The staff's touchscreen sits at the top of the robot, leaning back 30 degrees. Design the frame that holds it. Datum: middle of the glass's front face; x right, y up, depths measured backward.

The cover glass is 240 by 146 by 1.5 mm with 12 mm corners, and is bonded in flush. Its panel, 229 by 135, reaches 6.5 deep. The frame closes a head shell of 284 by 178 mm with 40 mm corners. The shell's edge lies 6 deep, and a lip 3 mm inside the outline stands 2 mm further forward.

Four 2.9 mm thread-forming screws come from behind at (±126, ±56), through seats 18 deep. Four microphones on a board behind the frame listen at y 79, at a pitch of 35 about the middle. Fingers press the glass all day, and wet cloths wipe it. 2,000 a year.

Nothing should break the front but glass and microphones, so the screws come from behind into blind bosses. Black ABS, injection moulded 3 mm thick, needs no paint.

The frame is a shallow tray, 284 by 178 mm and 6 deep, whose rim slips over the shell's lip. The glass lies in a recess 1.7 mm deep with 0.3 mm of play a side. Behind it, an opening of 231 by 137 mm passes the panel and leaves a land about 4.5 mm wide along the sides, which takes the adhesive and the pressing fingers. At the corners, where the glass is rounder than the opening, it narrows to about 2.2 mm. An adhesive tape of 0.2 mm bonds the glass; in a recess only as deep as the glass is thick, it would leave the glass 0.2 mm proud. At 1.7 mm the glass is flush, and the land is 1.3 mm thick.

The four bosses, 6 mm thick, reach back to the seats at 18. Their pilot holes of 2.3 mm end 3.5 mm short of the front face, so no screw shows. Four ports of 1.5 mm let sound in above the glass. Bare, they would let in water from a wet cloth too, so a water-repellent acoustic membrane, 6 mm across and 0.3 mm thick with its adhesive, is stuck behind each, between frame and board. It lies in a seat 6.4 mm across and 0.3 mm deep, so the board still lies flat on the frame's back. The front edge is rounded 4 mm, which a cloth follows easily.

The part in FreeCAD (millimetres):

```python
"""Head bezel."""

import math
import FreeCAD as App
import Part
from FreeCAD import Vector

WALL = 3
HEAD_W = 284
HEAD_H = 178
HEAD_R = 40
BEZEL_T = 6
GLASS_W, GLASS_H, GLASS_R, GLASS_T = 240, 146, 12, 1.5  # 10.1 inch touchscreen, active area 224 x 126
TAPE_T = 0.2  # bonds the glass to its land
LCD_W, LCD_H = 230, 136
SMALL_PILOT_D = 2.3
BEZEL_SCREWS = [(x, y) for x in (-126, 126) for y in (-56, 56)]
BEZEL_SEAT = -18
MIC_Y, MIC_PITCH = 79, 35  # ports in the bezel
MEMBRANE_D, MEMBRANE_T = 6, 0.3  # behind each port, against water


def rounded(w, h, r, z):
    x, y = w / 2, h / 2
    cx, cy = x - r, y - r
    up = Vector(0, 0, 1)
    return Part.Wire([
        Part.makeLine(Vector(-cx, -y, z), Vector(cx, -y, z)),
        Part.makeCircle(r, Vector(cx, -cy, z), up, 270, 360),
        Part.makeLine(Vector(x, -cy, z), Vector(x, cy, z)),
        Part.makeCircle(r, Vector(cx, cy, z), up, 0, 90),
        Part.makeLine(Vector(cx, y, z), Vector(-cx, y, z)),
        Part.makeCircle(r, Vector(-cx, cy, z), up, 90, 180),
        Part.makeLine(Vector(-x, cy, z), Vector(-x, -cy, z)),
        Part.makeCircle(r, Vector(-cx, -cy, z), up, 180, 270),
    ])


def tapered(w, h, r, rows):
    """A rounded block through rows of (z, inset)."""
    return Part.makeLoft([rounded(w - 2 * inset, h - 2 * inset, r - inset, z) for z, inset in rows], True, True)


def pin(d, length, draft=0.6):
    """A boss or a core pin from z = 0 up; it is d across at z = 0 and grows by its draft."""
    return Part.makeCone(d / 2, d / 2 + length * math.tan(math.radians(draft)), length)


def hole(d, length):
    """A cored hole from z = 0 up, d across at its middle."""
    slim = length / 2 * math.tan(math.radians(0.55))
    return Part.makeCone(d / 2 + slim, d / 2 - slim, length)


def bezel_body(wall):
    body = tapered(HEAD_W, HEAD_H, HEAD_R, [(-BEZEL_T - wall, wall * 0.85), (-wall, wall * 0.85 + 0.4)])
    top_edges = [e for e in body.Edges if e.CenterOfMass.z > -wall - 0.1]
    return body.makeFillet(4 - wall, top_edges)


bezel = bezel_body(0).cut(bezel_body(WALL))
bezel = bezel.cut(tapered(GLASS_W + 0.6, GLASS_H + 0.6, GLASS_R, [(-GLASS_T - TAPE_T, 0), (1, -0.1)]))
bezel = bezel.cut(tapered(LCD_W + 1, LCD_H + 1, 2, [(-5, 0), (0, -0.1)]))

seats = [Vector(x, y, BEZEL_SEAT) for x, y in BEZEL_SCREWS]
bezel = bezel.multiFuse([pin(6, 16).translated(p) for p in seats])
for p in seats:
    bezel = bezel.cut(hole(SMALL_PILOT_D, 14.5).translated(p))

for i in range(4):
    x = (i - 1.5) * MIC_PITCH
    bezel = bezel.cut(Part.makeCylinder(0.75, WALL + 2, Vector(x, MIC_Y, -WALL - 1)))
    bezel = bezel.cut(hole(MEMBRANE_D + 0.4, MEMBRANE_T).translated(Vector(x, MIC_Y, -WALL)))  # the membrane's seat

result = bezel.removeSplitter()
Part.show(result)
```
